The motor shaft of a robot joint turns at 2,250 rpm round a cable tube of 15 mm, which moves only with the joint. Measured backward from the rear face of the gear's cam, it carries: the cam, bore 19 mm, forward to −7.2 mm; two ball bearings, 20 x 27 x 4, at 2.2 to 6.2 and 27.3 to 31.3; a magnet ring, bore 33 mm, at 10.7 to 22.7; a brake hub, bore 19 mm, at 31.8 to 36.6; and an encoder hub, bore 18.94 mm, from there to 42.6, where the cable tube's rear bearing follows. Magnet ring, cam and brake hub are bonded on. Cam and brake hub each have a flat in their bore to be driven by, the motor gives 1.2 N m at peak and the brake 0.8, and 6,000 shafts are needed a year.

The cable tube sets the inside: a 16 mm bore leaves it 0.5 mm all round. The hubs' 19 mm bores set the outside, so the ends are tubes with walls of 1.5 mm. That is enough for the torque, as 1.2 N m shears them by about 2.5 MPa at the thinnest place. The encoder hub's press loads the rear end far more: 0.03 mm of interference in a steel hub of 23 mm outside squeezes the wall by about 200 MPa, and by 280 on average where the flat thins it to 1 mm. Normalised C45 yields at about 305 in bar thick enough for this shaft, so the press must not be made tighter.

It is turned from C45, and the seats are ground. Diameters fall from the middle to both ends, so every piece slides on from its own side. The bearing journals are 20.01 mm for a light press, and end at collars that fix the bearings' places. The end seats are 18.97 mm: a sliding fit for cam and brake hub, which their adhesive keeps in place, and a press fit for the encoder hub. The shaft ends at 42.1 mm, 0.5 mm short of the tube's bearing.

The middle swells to 32.97 mm for the magnet ring, which comes from behind and stops on a 35.5 mm rim. The adhesive between them passes the motor's torque to the shaft. Cones lead down from there to the collars.

A milled flat, 9 mm from the axis, runs along each end seat and drives cam and brake hub. It leaves 1 mm of wall.

CAD program (CadQuery, mm):

```python
"""Large rotor shaft. Z = 0 is the drive's output face, 41.8 mm in front of the cam's rear face, and -Z points backward."""

import cadquery as cq

PILOT = 1
SHIELD = 4
SLIP = 0.03
K5 = 0.01
FLAT = 0.5

ring, cup, spline_w = 13, 28.8, 7.5
hub, shaft_bore = 19, 16
stack, turns, rotor_bore, ball = 12, 3.5, 33, (20, 27, 4)
brake_l = 12

# heights of the drive's faces from the output back
spline_back = -ring - cup
spline_front = spline_back + spline_w
wall_back = spline_back - 2.2 - ball[2]
stack_front = wall_back - 1 - turns
stack_back = stack_front - stack
case_back = stack_back - turns - 1.1 - PILOT
shield_back = case_back - SHIELD
brake_back = shield_back - brake_l
shaft_back = brake_back + 2.2
flat = hub / 2 - FLAT


def chamfered(profile):
    """Radius and height of each corner of a turned profile, given as (diameter, z) or (diameter, z, chamfer)."""
    corners, points = [cq.Vector(p[0] / 2, p[1]) for p in profile], []
    for k, (corner, given) in enumerate(zip(corners, profile)):
        sides = (corners[k - 1], corners[(k + 1) % len(corners)])
        points += [corner + (side - corner).normalized() * given[2] for side in sides] if len(given) > 2 else [corner]
    return [(p.x, p.y) for p in points]


# ground seats: encoder and brake hubs, both bearings, wave generator
rear = case_back + PILOT
step = rear - ball[2] - 0.5
front = spline_front - 0.3
fit, journal, collar = hub - SLIP, ball[0] + K5, ball[0] + 1.6

rotor_shaft_profile = [
    (shaft_bore, shaft_back, 0.3), (fit, shaft_back, 0.3), (fit, step), (journal, step, 0.2), (journal, rear), (collar, rear),
    (rotor_bore - SLIP, stack_back - 0.5), (rotor_bore - SLIP, stack_front), (rotor_bore + 2.5, stack_front), (rotor_bore + 2.5, stack_front + 2),
    (collar, wall_back - 1), (collar, wall_back), (journal, wall_back), (journal, spline_back, 0.2), (fit, spline_back), (fit, front, 0.3), (shaft_bore, front, 0.3),
]

shaft = cq.Workplane("XZ").polyline(chamfered(rotor_shaft_profile)).close().revolve(360, (0, 0, 0), (0, 1, 0))

# the flats by which the shaft drives its hubs
for z0, z1 in ((shaft_back, step), (spline_back, front)):
    shaft = shaft.cut(cq.Workplane("XY", origin=(flat, 0, z0)).box(1, 7, z1 - z0, centered=(False, True, False)))

result = shaft
```
